An edge-welded bellows, 37 mm outside, 19 mm inside and made of 0.13 mm diaphragms, seals the sliding stem of a gate valve, and a part is needed to join its lower end to the stainless bonnet. From the bonnet's upper face as datum, a 24 mm hole goes down 11 mm to the vacuum, the bellows begins 7 mm up, and the neck of the air cylinder comes down over the part with a recess 52 mm wide and 5.5 mm deep, which it must centre, and a 42 mm bore above that. The 15 mm stem moves 56 mm through the middle without touching; inside is vacuum down to 1.3 × 10⁻⁹ mbar, outside is air, the valve body below is baked at 150 °C, and 300 are made a year.

Both joints must be vacuum-tight and stand the bake, so they are welds, and the part is turned from low-carbon 304L.

The difficult weld is the one to the bellows. A solid edge would draw the heat away from a 0.13 mm diaphragm. A groove 1.7 mm high, cut in to 33 mm diameter, therefore leaves a lip 0.3 mm thick and 2 mm deep at the bellows' own 37 mm diameter.

At the other end a 23.95 mm spigot fills the bonnet's hole and ends flush with its lower face. The weld goes there, on the vacuum side, so the narrow gap round the spigot opens to the air and cannot feed gas into the vacuum.

The disc between them is 51.9 mm across and centres the neck with 0.1 mm of play. It is 5 mm thick, 0.5 mm less than the recess, so the neck sits on the bonnet. An 18 mm bore clears the stem by 1.5 mm all round.

The part in OpenSCAD (millimetres):

```openscad
// Bellows flange.

$fn = 180;

RUN = 0.05;
BONNET_T = 11;
STEM_HOLE = 18;
BELLOWS_OD = 37;
BELLOWS_FLANGE_D = 52;
BELLOWS_FLANGE_T = 5;
LIP_H = 2;  // the bellows' lower end is welded to a thin lip at the top
LIP_T = 0.3;
LIP_ROOT = 33;
FLANGE_SPIGOT = 24;  // it goes through the bonnet and is welded on the vacuum side

outside = [
    [(FLANGE_SPIGOT - RUN) / 2, -BONNET_T],
    [(FLANGE_SPIGOT - RUN) / 2, 0],
    [BELLOWS_FLANGE_D / 2 - RUN, 0],
    [BELLOWS_FLANGE_D / 2 - RUN, BELLOWS_FLANGE_T],
    // groove under the lip
    [LIP_ROOT / 2, BELLOWS_FLANGE_T],
    [LIP_ROOT / 2, BELLOWS_FLANGE_T + LIP_H - LIP_T],
    [BELLOWS_OD / 2, BELLOWS_FLANGE_T + LIP_H - LIP_T],
    [BELLOWS_OD / 2, BELLOWS_FLANGE_T + LIP_H]
];
inside = [
    [STEM_HOLE / 2, BELLOWS_FLANGE_T + LIP_H],
    [STEM_HOLE / 2, -BONNET_T]
];

rotate_extrude()
    polygon(concat(outside, inside));
```
